- Needed: one piece that ties two thin body halves together at an aircraft's tail, and carries a mast and an aerial jack there.
- Datum: x forward from the aircraft's centre, z up from the ground, on the middle plane.
- The halves are 1.7 mm thick. Their outer crest lies at z = 304, 328 and 346 for x = −310, −270 and −200.
- Mast: a 20 mm round spigot on an axis through (−335, 375), leaning 15° back. It ends 104 mm below that point. Its retaining screw, 2.9 mm, lies 95 mm below it, turned 20° from forward. The receiver's 3 mm cable leaves through the spigot's open lower end.
- Aerial jack: axis through (−239.5, 339), leaning 14° back; 6.35 mm thread, 8 mm hexagon, 9 mm body behind. It must not turn. The shell's hole there is 15 mm.
- Load: a 49 g receiver on the mast, the mast's own 40 g or so, and a 22 g aerial, in a 2 g touchdown.
- Outdoors; 80 a year.

Two leaning seats on a doubly curved inner surface would need many set-ups to mill. Sintered PA12 makes them in one piece without tooling, and the loads are only about 2 N in all.

The base is a strip 93 mm long and 30 wide, about 2.8 mm thick. It follows the inside of the skin with 0.2 mm left for adhesive, so it bridges the joint between the halves.

The mast's socket is 25 mm outside and bored 20.3, for a sliding fit on the spigot. A small boss at its side takes the retaining screw through a 3.3 mm hole.

At the aerial a 14 mm boss passes through the shell's 15 mm hole, so the jack clamps nylon and not the thin skin. It has a 2 mm web with a hexagonal pocket 8.3 mm across beneath, which keeps the jack from turning.

CAD program (build123d, mm):

```python
"""Saddle."""

import math
from bisect import bisect
from functools import cache
from build123d import *

TAIL_TIP, NOSE_TIP, NOSE_X = (-330, 266), (155, 206), 150
STATIONS = (-310, -270, -200, -100, 0, 80, 130)
BACK_LINE = (304, 328, 346, 356, 357, 337, 300)
KEEL_LINE = (229, 207, 178, 156, 153, 155, 169)
HALF_WIDTH = (54, 89, 119, 137, 140, 137, 111)
BACK_FULLNESS, BELLY_FULLNESS, WAIST, FULL_FROM_X = 2.1, 3.9, 0.44, -60
WALL = 1.7
DRAFT = 1.5
BOND = 0.2
SADDLE = ((-322, -229), 30, 280)
MAST_TOP, MAST_LEAN = (-335, 375), 15
SPIGOT_D, SPIGOT_END, MAST_SCREW_Z, MAST_SCREW_TURN = 20, 104, -95, 20
HELIX_FOOT = (-239.5, 339)
HELIX_LEAN = 14
HELIX_BOSS_D, HELIX_PAD, HELIX_WEB = 14, 7, 2
SMA_D = 6.35
SMA_HEX = 8
GRIP = 3
CLEAR = {2: 2.4, 2.2: 2.6, 2.5: 2.9, 2.9: 3.3, 3: 3.4, 4: 4.5}
UP, DOWN, CUT = (Align.CENTER, Align.CENTER, Align.MIN), (Align.CENTER, Align.CENTER, Align.MAX), Mode.SUBTRACT
X = Vector(1, 0, 0)
Z = Vector(0, 0, 1)


def sin(degrees):
    return math.sin(math.radians(degrees))


def cos(degrees):
    return math.cos(math.radians(degrees))


def seat(origin, out=Z):
    """A place on a face, with z pointing out of the material."""
    return Plane(origin=origin, z_dir=out).location


def sunk(places, depth):
    return [place * Pos(0, 0, -depth) for place in places]


def pegs(d, length, places, mode=Mode.ADD):
    with Locations(*places):
        Cylinder(d / 2, length, align=UP, mode=mode)


def holes(d, depth, places):
    with Locations(*places):
        Cylinder(d / 2, depth, align=DOWN, mode=CUT)


def slab(size, place=Location(), r=0, mode=Mode.ADD):
    """A block standing on its place, with rounded upright corners."""
    with BuildSketch(place) as plan:
        RectangleRounded(size[0], size[1], r) if r else Rectangle(size[0], size[1])
    extrude(plan.sketch, size[2], mode=mode)


def hexagon(across, height, place=Location(), mode=Mode.ADD):
    with BuildSketch(place) as plan:
        RegularPolygon(across / 2, 6, major_radius=False)
    extrude(plan.sketch, height, mode=mode)


@cache
def guide(heights, ends, way, wall):
    """The back, keel or plan line from tail to nose, moved inward by wall."""
    points = [(TAIL_TIP[0], ends[0]), *zip(STATIONS, heights), (NOSE_TIP[0], ends[1])]
    line = Edge.make_spline([Vector(*p) for p in points], tangents=[Vector(0, way), Vector(0, -way)], scale=False)
    spots = [(line.position_at(k / 400), line.tangent_at(k / 400)) for k in range(401)]
    return [(p.X + way * wall * t.Y, p.Y - way * wall * t.X) for p, t in spots]


def row(x, wall=0):
    """Half width, keel, waist and back heights and the belly's fullness at x."""
    def read(line):
        k = min(max(bisect(line, (x,)), 1), len(line) - 1)
        (x0, a), (x1, b) = line[k - 1], line[k]
        return a + (b - a) * (x - x0) / (x1 - x0)

    tips = (TAIL_TIP[1], NOSE_TIP[1])
    keel, back = read(guide(KEEL_LINE, tips, -1, wall)), read(guide(BACK_LINE, tips, 1, wall))
    k = min((x - TAIL_TIP[0]) / (FULL_FROM_X - TAIL_TIP[0]), 1)
    k = k * k * (3 - 2 * k)
    waist = keel + (back - keel) * (0.5 + (WAIST - 0.5) * k)
    return read(guide(HALF_WIDTH, (0, 0), 1, wall)), keel, waist, back, BACK_FULLNESS + (BELLY_FULLNESS - BACK_FULLNESS) * k


def section(x, wall):
    half, keel, waist, back, belly = row(x, wall)
    points = []
    for angle in range(-90, 270, 10):
        high, n, lean = (back - waist, BACK_FULLNESS, 0) if sin(angle) > 0 else (waist - keel, belly, sin(DRAFT))
        r = (abs(cos(angle)) ** n + abs(sin(angle)) ** n) ** (-1 / n)
        y = half * r * cos(angle)
        points.append(Vector(x, y, waist + (high - abs(y) * lean) * r * sin(angle)))
    return Wire([Edge.make_spline(points, periodic=True, parameters=list(range(len(points) + 1)))])


@cache
def skin(wall=0):
    """The body's outer form, or the form that lies wall inside it."""
    tail, nose = TAIL_TIP[0] + wall, NOSE_TIP[0] - wall
    first, last = 3, math.degrees(math.acos(1 - 2 * (NOSE_X - wall - tail) / (nose - tail)))
    return Solid.make_loft([section(tail + (nose - tail) * (1 - cos(first + (last - first) * k / 27)) / 2, wall) for k in range(28)])


MAST = Pos(MAST_TOP[0], 0, MAST_TOP[1]) * Rot(0, -MAST_LEAN, 0)
MAST_SEAT = Rot(0, 0, MAST_SCREW_TURN) * seat((SPIGOT_D / 2 + GRIP, 0, MAST_SCREW_Z), X)
HELIX = Pos(HELIX_FOOT[0], 0, HELIX_FOOT[1]) * Rot(0, -HELIX_LEAN, 0)


def lining(wall=WALL + BOND):
    """Trims the piece in hand to the inside of the skin."""
    add(skin(wall), mode=Mode.INTERSECT)


def jack_seat(place, floor):
    """Room for a jack below its shoulder; the hexagon keeps it from turning."""
    hexagon(SMA_HEX + 0.3, floor, place * Pos(0, 0, -floor), CUT)


(start, end), width, low = SADDLE
with BuildPart() as p:
    slab((end - start, width, 70), Pos((start + end) / 2, 0, low))
    add(skin(WALL + GRIP), mode=CUT)
    pegs(SPIGOT_D + 5, 40, sunk([MAST], SPIGOT_END + 2))
    pegs(7, GRIP + 1, sunk([MAST * MAST_SEAT], GRIP + 1))
    pegs(HELIX_BOSS_D + 4, HELIX_PAD, sunk([HELIX], HELIX_PAD))
    lining()
    pegs(HELIX_BOSS_D, HELIX_PAD, sunk([HELIX], HELIX_PAD))
    holes(SPIGOT_D + 0.3, SPIGOT_END + 3, [MAST])
    holes(CLEAR[2.9], GRIP + 1, [MAST * MAST_SEAT])
    holes(SMA_D + 0.35, HELIX_PAD, [HELIX])
    jack_seat(HELIX * Pos(0, 0, -HELIX_WEB), 2.5)
    holes(10, HELIX_PAD, sunk([HELIX], HELIX_WEB + 2.5))

result = p.part
```
